- Service door of a clean cabinet, with a view of wafers moving 908 to 1248 mm above the floor. Air must also leave through its lower part.
- Datum: the opening's middle, the floor, the door's outer face.
- Opening 522 mm wide, of which a jamb takes 1 mm at the left; room from 145 to 1461 mm up.
- Pivots at top and bottom: 248 mm right, 8 mm deep, in blocks 17 mm wide. Two M3 screws hold each block from the side, 12 mm deep, 14 and 28 mm from the door's end. It opens outward by 105°.
- Seal seats: 51.5 mm deep at the sides, 53 mm above and below. Foam 7 and 9 mm thick, to be squeezed by about a third.
- Lock: 22 mm barrel, 211 mm left, 1000 mm up.
- Pane: 332 x 510 mm, centred 1110 mm up, bonded behind the face.
- Safety magnet under the top edge: two M4 screws 78 mm apart, centred 141 mm left, 35.5 mm deep.
- Stay lug, 120 x 30 x 50 mm, inside the bottom edge, 158 mm right.
- 60 a year.

A pan folded from 1.5 mm DC01 gives a stiff door and a rim for the seal. It is laser cut, and powder coated once the stay's lug is welded in.

The pan measures 515 x 1314 mm, which leaves 3 mm at the hinge side and 3 mm at the lock side. At 47 mm deep, its rim squeezes the 7 mm foam to 4.5 mm and the 9 mm foam to 6 mm.

On the hinge side, the rounded front edge swings within 11.6 mm of the pivot, and the opening ends 13 mm from it, so this edge turns free. The top and bottom folds stop 19 mm short of that edge to make room for the pivot blocks.

On the lock side, the pan ends 257 mm left of the middle, 1 mm less than on the hinge side. Its rim's back edge lies 505 mm across from the pivot and 39 mm behind it, so it swings out to 506.5 mm and passes the jamb, 508 mm from the pivot, with 1.5 mm to spare. A pan with both sides at 258 mm would pass with only 0.5 mm, which folded sheet can't be trusted to hold.

The window opening, 302 x 480 mm, leaves the pane 15 mm of lap all round for its bond. It shows heights from 870 to 1350 mm, so the wafers' whole travel. Twelve slots of 120 x 7 mm near the bottom let air out through 100 cm².

CAD program (build123d, mm):

```python
"""Right door. Its outer face is y = 0, with y into the cabinet; z = 0 is its lower edge, 146 mm above the floor."""

from build123d import *

TUBE = 80
FRAME_REAR = 855
DECK_TOP, DECK_T = 792, 12
DECK_RAIL_Z = DECK_TOP - DECK_T - TUBE
SHEET = 1.5
SKIN = 53
CORNER_GAP, BEND_RELIEF = 0.25, 1  # at the corners of a folded box
PORT_BAY, REAR_LEG = 238, 95  # half the gap for a port; how far a rear corner wraps round its post
RIGHT_BAY = (FRAME_REAR - REAR_LEG - PORT_BAY) / 2
DOOR_Z = 146
DOOR_TOP = 1460
DOOR_GAP = 3
JAMB = 1  # what the jamb takes of the opening, at the lock side
DOOR_DEPTH = 47
DOOR_H = DOOR_TOP - DOOR_Z
PIVOT_X, PIVOT_Y = 13, 8  # from the bay's end and from the outer face
KNUCKLE_SCREWS = [(4, 14), (4, 28)]
LOCK_X, LOCK_Z, PANEL_HOLE = 50, 1000, 22.3
INTERLOCK_X = 120
MAGNET_Y = -17.5
INTERLOCK_PITCH = 78
WINDOW_Z = 1110
WINDOW_H = 480
WINDOW_MARGIN = 110
FAN_PITCH = 300
SWITCH_BOX_X, SWITCH_BOX_Z = -215, DECK_RAIL_Z + TUBE / 2  # only for a door without a window
TRAY_W = 170
TRAY_H = 120
TRAY_LAP = 5
CLEARANCE = {2: 2.4, 3: 3.4, 4: 4.5, 5: 5.5, 6: 6.6, 8: 9}
CUT = Mode.SUBTRACT
UP = (0, 0, 1)
RIGHT = (1, 0, 0)
BACK = (0, 1, 0)
CENTRE = [(0, 0)]
HANGING = (Align.CENTER, Align.CENTER, Align.MAX)


def about(width, middle=0):
    return middle - width / 2, middle + width / 2


def narrowed(span, margin):
    return span[0] + margin, span[1] - margin


def top(z, points=CENTRE):
    return [Pos(x, y, z) for x, y in points]


def front(y, points=CENTRE):
    return [Pos(x, y, z) * Rot(90, 0, 0) for x, z in points]


def right(x, points=CENTRE):
    return [Pos(x, y, z) * Rot(90, 90, 0) for y, z in points]


def prism(points, span, axis="Z", mode=Mode.ADD, taper=0):
    """Extrudes an outline of (u, v) or (u, v, corner radius): x, y along Z; y, z along X; x, z along Y."""
    plane, way = {"Z": (Plane.XY.offset(span[0]), UP), "X": (Plane.YZ.offset(span[0]), RIGHT), "Y": (Plane.XZ.offset(-span[0]), BACK)}[axis]
    with BuildSketch(plane) as section:
        Polygon(*[p[:2] for p in points], align=None)
        for u, v, radius in (p for p in points if len(p) == 3):
            fillet(section.vertices().sort_by_distance((u, v, 0))[0], radius)
    extrude(section.sketch, span[1] - span[0], dir=way, taper=taper, mode=mode)


def beside(path, distance):
    """The open path that runs at a distance to the left of this one."""
    points = [Vector(p[:2]) for p in path]
    normals = [Vector(UP).cross(b - a).normalized() for a, b in zip(points, points[1:])]
    mitres = [(m + n) / (1 + m.dot(n)) for m, n in zip(normals[:1] + normals, normals + normals[-1:])]
    return [tuple(p + m * distance)[:2] for p, m in zip(points, mitres)]


def fold(path, t, span, axis="Z"):
    """Bent sheet that lies to the left of the path. The inside radius is t, or a corner's third number."""
    near, far = [p[:2] for p in path], beside(path, t)
    for k in range(1, len(path) - 1):
        a, b, c = (Vector(p[:2]) for p in path[k - 1 : k + 2])
        inside = path[k][2] if len(path[k]) == 3 else t
        turns_left = (b - a).cross(c - b).Z > 0
        near[k] += (inside + t if turns_left else inside,)
        far[k] += (inside if turns_left else inside + t,)
    prism(near + far[::-1], span, axis)


def box_fold(path, t, outside, axis="Z"):
    """A box's floor with two opposite walls. The bends end short of the corners; past a relief, the walls run on to a seam."""
    fold(path, t, narrowed(outside, 2 * t), axis)
    for k in (len(path) // 2 - 2, len(path) // 2):
        start, end = Vector(path[k]), Vector(path[k + 1])
        past_bend = (end - start).normalized() * (2 * t + BEND_RELIEF)
        wall = [start + past_bend * (k > 0), end - past_bend * (k + 2 < len(path))]
        fold([(p.X, p.Y) for p in wall], t, narrowed(outside, t + CORNER_GAP), axis)


def drill(seats, d, depth):
    with Locations(*seats):
        Cylinder(d / 2, depth, align=HANGING, mode=CUT)


def window(seats, width, height, depth, r=1):
    with BuildSketch(*[Plane(seat) for seat in seats]) as section:
        RectangleRounded(width, height, r)
    extrude(section.sketch, -depth, mode=CUT)


def clear(seats, size, depth):
    drill(seats, CLEARANCE[size], depth)


def fan_places(bay):
    count = int(2 * bay // FAN_PITCH)
    return [(FAN_PITCH * (k - (count - 1) / 2), 0) for k in range(count)]


def interlock_screws(bay, y):
    return [(x, y) for x in about(INTERLOCK_PITCH, INTERLOCK_X - bay)]


bay = RIGHT_BAY
glazed = True

half, knuckle = bay - DOOR_GAP, bay - PIVOT_X - 7.5
lock_side = JAMB - half  # so that the rim's back edge swings clear of the jamb
slots = [(x + dx, 60 + 16 * k) for x, _ in fan_places(bay) for dx in (-70, 70) for k in range(6)]
with BuildPart() as door:
    box_fold([(lock_side, DOOR_DEPTH), (lock_side, 0), (half, 0), (half, DOOR_DEPTH)], SHEET, (0, DOOR_H))
    box_fold([(DOOR_DEPTH, DOOR_H), (0, DOOR_H), (0, 0), (DOOR_DEPTH, 0)], SHEET, (lock_side, knuckle), "X")
    window(front(0, slots), 120, 7, SHEET, 3)
    if glazed:
        window(front(0, [(0, WINDOW_Z - DOOR_Z)]), 2 * (bay - WINDOW_MARGIN), WINDOW_H, SHEET, 20)
    else:
        window(front(0, [(SWITCH_BOX_X, SWITCH_BOX_Z - DOOR_Z)]), TRAY_W - 2 * TRAY_LAP, TRAY_H - 2 * TRAY_LAP, SHEET, 5)
    drill(front(0, [(LOCK_X - bay, LOCK_Z - DOOR_Z)]), PANEL_HOLE, SHEET)
    clear(right(half, [(PIVOT_Y + y, h) for y, z in KNUCKLE_SCREWS for h in (z, DOOR_H - z)]), 3, SHEET)
    clear(top(DOOR_H, interlock_screws(bay, SKIN + MAGNET_Y)), 4, SHEET)

result = door.part
```
